We need the cover for a bait boat's deck, 200 a year. It keeps rain and spray out of open hatches, leaves the hopper open and carries the handle.

Datum: centre of the hopper mouth on the deck's top; x starboard, y to the bow, z up, in mm.

- Hopper mouth: 102 x 302. Round it the deck has a funnel, 114 x 314 at z = 0, which widens 1 mm per mm of height.
- Hatch coaming: 7 high, about 560 x 341 overall.
- Seals at funnel and coaming: 7 mm hollow cord, squeezed 2 mm sideways.
- Four 14 mm posts, threaded M5, tops at z = 16.3: (±111, -146) and (±114, 149).
- Handle pivots: M5 along y at x = 0, z = 22.5, on upright faces 301.3 apart. Each pulls up with as much as 56 N; a beam beneath spreads this.
- Keep clear: a 28 mm button at (-85, -214) and a 15 mm cap at (106, -203.5).
- Deck: 596 x 372. Sun, 0 to 35 °C.

A cover of this size at 200 a year suits vacuum forming: ABS with a mean wall of 2.5 mm over a raised tool, then trimmed and drilled in a jig. Plain ABS fades and turns brittle in the sun, so alone it would miss that need: the sheet therefore has a co-extruded cap of ASA, about a tenth of its thickness, on the outer side. The sheet is clamped with this cap away from the tool. The cap thins with the sheet, to a mean of about 0.25 mm, which is part of the 2.5 mm wall.

The tool sets the draft. The skirt slopes 1 in 2, the long sides of the hopper's collar lean 5 degrees, and its ends about 1. Skirt and collar stop 1.4 mm above the deck, so the sponge cords seal and the edges never touch. Their leaning walls squeeze the cords sideways, and the seal survives if the lid bows up.

The top is crowned, with a radius of 2,200 mm across, to shed water and stiffen the sheet. At the ends of the mouth it would lie 0.8 mm below the pivot axis, so a ridge rises to z = 33 at each end to give the M5 screw a wall. A 15.4 mm upright pad there gives the pivot a flat face.

Level 18 mm seats rest on the posts, with 6.5 mm holes that allow for forming scatter. The after corners are cut back round the button and the cap.

The model, in CadQuery:

```python
"""Lid. The brief's datum lies at (0, 204, 180) here."""

import math
import cadquery as cq

WALL = 2.5  # mean after forming; the outer tenth is the sheet's ASA cap
DECK_Z = 180
LID_Z, LID_TOP, LID_LEAN, LID_EDGE = 181.4, 203, 0.5, 5
LID_PLAN = [(0, -52, 70), (58, -23, 40), (79, 11, -10), (171, 17, 5), (174, 110, 1200), (179, 384, 120), (0, 590, 112)]
CROWN_ACROSS, CROWN_ALONG = 2200, 9000
MOUTH_W, MOUTH_L, MOUTH_Y, MOUTH_R, MOUTH_LEAN, MOUTH_EDGE = 102, 302, 204, 4, 0.09, 3.5  # width at the deck
END_LEAN, PIVOT_PAD, PAD_RISE = 0.02, 15.4, 0.35  # the mouth's ends have draft, and an upright pad at each pivot, where the sheet stays thicker
MOUTH_AFT, MOUTH_FWD = MOUTH_Y - MOUTH_L / 2, MOUTH_Y + MOUTH_L / 2
HUMP_TOP, HUMP_R, HUMP_FLANK, HUMP_SLOPE, HUMP_BLEND = 214, 11, 58, 13, 5
KNOBS = [(s * x, y) for x, y in ((111, 58), (114, 353)) for s in (1, -1)]
KNOB_SEAT_Z, KNOB_SEAT_D, KNOB_HOLE = 198.8, 18, 6.5
PIVOT_Z = 202.5
PIVOT_HOLE = 5.2


def bisector(corners, k):
    """From corner k inward: the step that moves both its sides by 1."""
    here = cq.Vector(*corners[k][:2])
    u, v = ((cq.Vector(*corners[j % len(corners)][:2]) - here).normalized() for j in (k - 1, k + 1))
    return (u + v).normalized() * (math.copysign(1, corners[k][2]) / math.sin(u.getAngle(v) / 2))


def outline(corners, z=0.0):
    """A wire with straight sides and round corners, which run counter-clockwise."""
    arcs = []
    for k, (x, y, r) in enumerate(corners):
        here = cq.Vector(x, y, z)
        centre = here + bisector(corners, k) * r
        ways = [(cq.Vector(*corners[j % len(corners)][:2], z) - here).normalized() for j in (k - 1, k + 1)]
        start, end = (here + way * way.dot(centre - here) for way in ways)
        arcs.append((start, centre + (here - centre).normalized() * abs(r), end))
    edges = []
    for a, b in zip(arcs, arcs[1:] + arcs[:1]):
        edges += [cq.Edge.makeThreePointArc(*a), cq.Edge.makeLine(a[-1], b[0])]
    return cq.Wire.assembleEdges(edges)


def inset(corners, by=0.0, wall=0.0):
    """The corners moved in by a step, which small radii don't follow, and by a wall, which all do."""
    moved = [cq.Vector(*c[:2]) + bisector(corners, k) * (by + wall) for k, c in enumerate(corners)]
    return [(p.x, p.y, r - by * (r > 30) - wall) for p, (_, _, r) in zip(moved, corners)]


def both_sides(half):
    return half + [(-x, y, r) for x, y, r in half[::-1] if x]


def oblong(x, y, width, length, r):
    return [(x + u * width / 2, y + v * length / 2, r) for u, v in ((1, -1), (1, 1), (-1, 1), (-1, -1))]


def tapered(corners, z0, z1, lean, wall=0.0):
    """A body that has these corners at its foot, and leans in as it rises."""
    return cq.Solid.makeLoft([outline(inset(corners, (z - z0) * lean, wall * math.hypot(1, lean)), z) for z in (z0, z1)], True)


def lies_on(edge, body):
    middle = cq.Vertex.makeVertex(*edge.positionAt(0.5).toTuple())
    return body.distance(middle) < 1e-2


PIVOTS = [cq.Plane((0, MOUTH_AFT, PIVOT_Z), (-1, 0, 0), (0, 1, 0)), cq.Plane((0, MOUTH_FWD, PIVOT_Z), (1, 0, 0), (0, -1, 0))]


def crown(wall):
    keel_z = LID_TOP - CROWN_ACROSS
    radius = CROWN_ALONG - wall
    reach = radius * math.sin(math.radians(2.5))
    end_z = LID_TOP - CROWN_ALONG + radius * math.cos(math.radians(2.5))
    return (
        cq.Workplane("YZ")
        .moveTo(MOUTH_Y - reach, end_z - 60)
        .lineTo(MOUTH_Y + reach, end_z - 60)
        .lineTo(MOUTH_Y + reach, end_z)
        .threePointArc((MOUTH_Y, LID_TOP - wall), (MOUTH_Y - reach, end_z))
        .close()
        .revolve(12, (0, keel_z, 0), (1, keel_z, 0))
        .rotate((0, 0, keel_z), (0, 1, keel_z), -6)
    )


def hump(pivot, wall):
    """A ridge that runs down from over a pivot into the lid."""
    flank = math.radians(HUMP_FLANK)
    apex = HUMP_R / math.cos(flank) - HUMP_R
    ridge = [(0, apex, HUMP_R), (-40 / math.tan(flank), apex - 40, 3), (40 / math.tan(flank), apex - 40, 3)]
    seat = pivot.location * cq.Location((0, HUMP_TOP - PIVOT_Z, 0), (1, 0, 0), -HUMP_SLOPE)
    body = cq.Solid.extrudeLinear(outline(inset(ridge, wall=wall), 12), [], cq.Vector(0, 0, -80))
    above = cq.Workplane("XY", origin=(0, MOUTH_Y, LID_TOP - 12)).box(200, 600, 50, centered=(True, True, False))
    return cq.Workplane(obj=body.moved(seat)).intersect(above)


def collar(wall, foot):
    heights = (foot, HUMP_TOP + 10)
    sections = [oblong(0, MOUTH_Y, MOUTH_W + 2 * MOUTH_LEAN * (z - DECK_Z), MOUTH_L + 2 * END_LEAN * (z - PIVOT_Z + PIVOT_PAD / 2 + 1), MOUTH_R) for z in heights]
    return cq.Solid.makeLoft([outline(inset(s, wall=-wall), z) for s, z in zip(sections, heights)], True)


def lid_body(wall):
    body = (
        cq.Workplane(obj=tapered(both_sides(LID_PLAN), LID_Z, LID_TOP + 1, LID_LEAN, wall))
        .intersect(crown(wall))
        .faces(">Z")
        .edges()
        .fillet(LID_EDGE - wall)
    )
    for pivot in PIVOTS:
        body = body.union(hump(pivot, wall))
    cutter = collar(wall, LID_Z - 1)
    body = body.cut(cq.Workplane(obj=cutter))

    top = max(body.faces("not <Z").vals(), key=lambda f: f.Area())
    hump_feet = [e for e in top.innerWires()[0].Edges() if not lies_on(e, cutter)]
    body = body.newObject(hump_feet).fillet(HUMP_BLEND + wall)
    body = body.edges().filter(lambda e: e.Center().z > LID_TOP - 8 and lies_on(e, cutter)).fillet(MOUTH_EDGE - wall)

    # level seats for the knobs
    seats = cq.Workplane("XY", origin=(0, 0, KNOB_SEAT_Z - wall)).pushPoints(KNOBS)
    body = body.union(seats.circle(KNOB_SEAT_D / 2).extrude(-2))
    body = body.cut(seats.circle(KNOB_SEAT_D / 2).extrude(2))

    for pivot in PIVOTS:
        pad = cq.Workplane(pivot).workplane(offset=-wall if wall else PAD_RISE).circle(PIVOT_PAD / 2).extrude(-1)
        body = body.union(pad)
    return body


lid = lid_body(0).cut(lid_body(WALL))
lid = lid.cut(
    cq.Workplane("XY", origin=(0, 0, KNOB_SEAT_Z)).pushPoints(KNOBS).circle(KNOB_HOLE / 2).extrude(2 * WALL, both=True)
)
for pivot in PIVOTS:
    lid = lid.cut(cq.Workplane(pivot).circle(PIVOT_HOLE / 2).extrude(2 * WALL, both=True))

result = lid
```
